A deck camera pans and tilts on two hobby servos. This part turns with the pan servo and carries the tilting cradle.

Origin where the pan and tilt axes cross; tilt axis y, camera toward -x:
- Pan servo disc: top face at z = -34.9, four M3 on a 14 mm circle. Peak torque 2 N·m.
- Tilt servo disc: same pattern, its face at y = -29, looking outward.
- Opposite pivot: a screw with a shoulder 4 mm in diameter and 4 mm long, in the cradle's nut, whose face is at y = 28.6.
- The cradle tilts 30° each way. Behind the tilt axis, its cheek at +y stays within a radius of 17 mm, and its servo reaches y = 14.3.
- A video amplifier, 44 × 18 × 10 mm and 14 g, must pan with the camera, behind it.
- Two needed yearly.

One folded sheet can reach the pan disc, both tilt pivots and the amplifier. I use 5052, 2.28 mm thick, laser-cut and bent at R2.5 inside.

The base is a U, 32 mm wide and 58 mm between the walls. Its floor sits on the pan disc and its near wall on the tilt disc, each with four 3.2 mm holes. At 2 N·m each screw carries 2 / (4 × 0.007) = 71 N, or 10 MPa on the hole's edge.

The far wall has a 4.03 mm bore for the shoulder screw. A reamer follows the hole that it finds, so the laser leaves this one out: it is drilled and reamed after bending, in line with the 6 mm hole in the middle of the near wall's four, so that bend error does not tilt the axis.

That wall runs on behind the camera and folds inward as a shelf 15 mm wide, its top at z = 7, for the taped amplifier. The shelf starts at x = 19, beyond the cheek's 17 mm sweep, and stops 2 mm short of the tilt servo.

The part in FreeCAD (millimetres):

```python
"""Pan yoke. The tilt axis is y."""

import math
import FreeCAD as App
import Part
from FreeCAD import Vector

RUN = 0.03
KINGPIN_D = 4
SERVO_HORN = 16.6
DISC_PCD = 14
DECK_UNDER = 162
DECK_T = 3.04
SHEET, BEND_R = 2.28, 2.5
STAND_H = 29.5
TILT_Z = 246
YOKE_W = 32
YOKE_SPAN = 58
YOKE_TOP = 14
YOKE_TAIL, SHELF_X, SHELF_Z, SHELF_W = (60, -25), 19, 7, 15  # the far wall runs on as a shelf for the video amplifier
DECK_TOP = DECK_UNDER + DECK_T


def polar(r, angle):
    return r * math.cos(math.radians(angle)), r * math.sin(math.radians(angle))


DISC_HOLES = [polar(DISC_PCD / 2, 45 + 90 * k) for k in range(4)]


def rounded(*corners):
    """Face with square corners (point, radius); radius 0 leaves a corner sharp."""
    points = [p for p, r in corners]
    edges, last = [], None
    for i, (p, r) in enumerate(corners):
        a = (points[i - 1] - p).normalize()
        b = (points[(i + 1) % len(points)] - p).normalize()
        start, end = p + a * r, p + b * r
        if last is None:
            first = start
        else:
            edges.append(Part.LineSegment(last, start).toShape())
        if r:
            middle = p + (a + b) * (r * (1 - math.sqrt(0.5)))
            edges.append(Part.Arc(start, middle, end).toShape())
        last = end
    edges.append(Part.LineSegment(last, first).toShape())
    return Part.Face(Part.Wire(edges))


def bent(x, points, t, r):
    """Section at x of a strip t thick whose middle line runs through points (y, z), bent at inside radius r."""
    points, left, right = [Vector(x, *p) for p in points], [], []
    ways = [(b - a).normalize() for a, b in zip(points, points[1:])]
    for p, a, b in zip(points, ways[:1] + ways, ways + ways[-1:]):
        out, turn = Vector(0, -a.z - b.z, a.y + b.y) * (t / 2 / (1 + a.dot(b))), a.cross(b).x
        for side, sign in ((left, 1), (right, -1)):
            q = p + out * sign
            side.append((q, 0) if abs(turn) < 1e-9 else (q, r if turn * sign > 0 else r + t))
    return rounded(*right, *left[::-1])


y, floor = (YOKE_SPAN + SHEET) / 2, DECK_TOP + STAND_H + SERVO_HORN - TILT_Z

yoke = bent(
    -YOKE_W / 2,
    [(-y, YOKE_TOP), (-y, floor + SHEET / 2), (y, floor + SHEET / 2), (y, YOKE_TOP)],
    SHEET,
    BEND_R,
).extrude(Vector(YOKE_W, 0, 0))
shelf = bent(
    SHELF_X,
    [(y, 0), (y, SHELF_Z - SHEET / 2), (y + SHEET / 2 - SHELF_W, SHELF_Z - SHEET / 2)],
    SHEET,
    BEND_R,
).extrude(Vector(YOKE_TAIL[0] - SHELF_X, 0, 0))
tail = Part.makeBox(YOKE_TAIL[0], SHEET, -YOKE_TAIL[1], Vector(0, YOKE_SPAN / 2, YOKE_TAIL[1]))
yoke = yoke.multiFuse([tail, shelf]).removeSplitter()

down, near, far = Vector(0, 0, -1), Vector(0, -1, 0), Vector(0, 1, 0)
holes = []
for u, v in DISC_HOLES:
    holes.append(Part.makeCylinder(3.2 / 2, SHEET, Vector(u, v, floor + SHEET), down))
    holes.append(Part.makeCylinder(3.2 / 2, SHEET, Vector(u, -YOKE_SPAN / 2, v), near))
holes.append(Part.makeCylinder(6 / 2, SHEET, Vector(0, 0, floor + SHEET), down))
holes.append(Part.makeCylinder(6 / 2, SHEET, Vector(0, -YOKE_SPAN / 2, 0), near))
holes.append(Part.makeCylinder((KINGPIN_D + RUN) / 2, SHEET, Vector(0, YOKE_SPAN / 2, 0), far))

result = yoke.cut(holes).removeSplitter()
Part.show(result)
```
